Four equal beams grip the upper and lower yokes of a transformer core, one on each side of each yoke. They also press on the coils, and the upper two hang the core from the tank's lid.

Datum: the middle of the beam's seat on the yoke; x along the yoke.

- The seat is 875 mm long and 185 mm high, faced with pressboard. The core is stepped, and bears on only the middle 70 mm of that height.
- M16 bolts draw two beams together at x = ±480, mid-height, beyond the yoke's ends.
- M12 hanger bolts: x = ±480, 55 mm above the middle.
- M12 ties between upper and lower beams: x = ±172.5, 38 mm out from the seat.
- Coil end rings lie level with the yoke's edge and reach 69 mm out. The beams must press on them.
- Core and coils weigh about 1.05 t (0.7 t of sheet, 0.26 t of copper, fittings). The ties bring this weight to the upper pair.
- Bare 400 V leads run out 5 mm below one of the upper beams, then rise 80 mm out. The tank ends at x = ±550.
- Hot oil; 1200 a year.

The bolts are 960 mm apart, because holes through the core would cost it section. A flat 6 mm plate would bow between them and leave the yoke's middle loose. Folded to a channel with 60 mm flanges, the same plate is over 100 times as stiff that way.

The flanges do two more jobs. They reach over the coils' end rings, so the ties squeeze the coils as they draw the beams together, and they stay 20 mm short of the rising live leads. Where the leads run out below an upper beam the gap is only 5 mm, which in oil is ample for 400 V. They also carry the hanging weight: 2.6 kN a tie x 307.5 mm to the hanger is 0.8 kN·m. On 71,000 mm³, counted through the tie holes and with the bends rounded, that is about 11 MPa.

The weak spot is the flange at each tie. The tie pulls 24 mm beyond the bend, on a strip some 66 mm wide (the bolt's head, spread at 45°): 2.6 kN x 24 mm on 396 mm³ is about 160 MPa. S235 yields at 235 MPa, which is 3.9 kN a tie. With the usual margin of 1.5 a tie may pull 2.6 kN, and the weight alone takes all of that. So 6 mm plate leaves nothing to squeeze the coils with, and the beam as drawn falls short. It must be of at least 10 mm plate, with longer yoke bolts and ties: the same strip then has 1,100 mm³ and bears 7.2 kN a tie with that margin, 4.6 kN of it for the squeeze. The coils' thrust in a short circuit comes on top, and is still to be worked out.

The channel is 185 mm high, like the yoke, and 1040 mm long, which leaves 30 mm to each end of the tank. All four carry the hanger holes, though the lower pair doesn't use them, so one part serves every place. It is laser-cut from S235, folded and painted.

The model, in OpenSCAD:

```openscad
// Yoke clamp.

$fn = 96;

CLEAR_12 = 13.5;
CLEAR_16 = 18;
CORE_STEPS = [[185, 76], [160, 120], [120, 160], [70, 186]];
LIMB_PITCH = 345;
CLAMP_L = 1040;
CLAMP_FLANGE = 60;
CLAMP_T = 6;
LINER_T = 2;
YOKE_BOLT_X = 480;
TIE_Y = 133;

YOKE_H = CORE_STEPS[0][0];
CORE_STACK = CORE_STEPS[len(CORE_STEPS) - 1][1];
CLAMP_Y = CORE_STACK / 2 + LINER_T;
HANGER_BOLT = 55;
BEND_R = 8;  // inside radius
eps = 0.1;

// The section of a bent channel: web along y, flanges towards +x, r is the inside radius.
module folded(flange, height, t, r) {
    module core()
        translate([r + t, -height / 2 + r + t])
            square([flange, height - 2 * (r + t)]);

    intersection() {
        difference() {
            offset(r = r + t) core();
            offset(r = r) core();
        }
        translate([-eps, -height / 2 - eps])
            square([flange + eps, height + 2 * eps]);
    }
}

// A hole through the web.
module web_hole(d, x, z)
    translate([x, -eps, z])
        rotate([-90, 0, 0])
            cylinder(d = d, h = CLAMP_T + 2 * eps);

difference() {
    rotate([90, 0, 90])
        linear_extrude(height = CLAMP_L, center = true)
            folded(CLAMP_FLANGE, YOKE_H, CLAMP_T, BEND_R);

    for (side = [-1, 1]) {
        web_hole(CLEAR_16, side * YOKE_BOLT_X, 0);
        web_hole(CLEAR_12, side * YOKE_BOLT_X, HANGER_BOLT);
        translate([side * LIMB_PITCH / 2, TIE_Y - CLAMP_Y, 0])
            cylinder(d = CLEAR_12, h = YOKE_H + 2 * eps, center = true);
    }
}
```
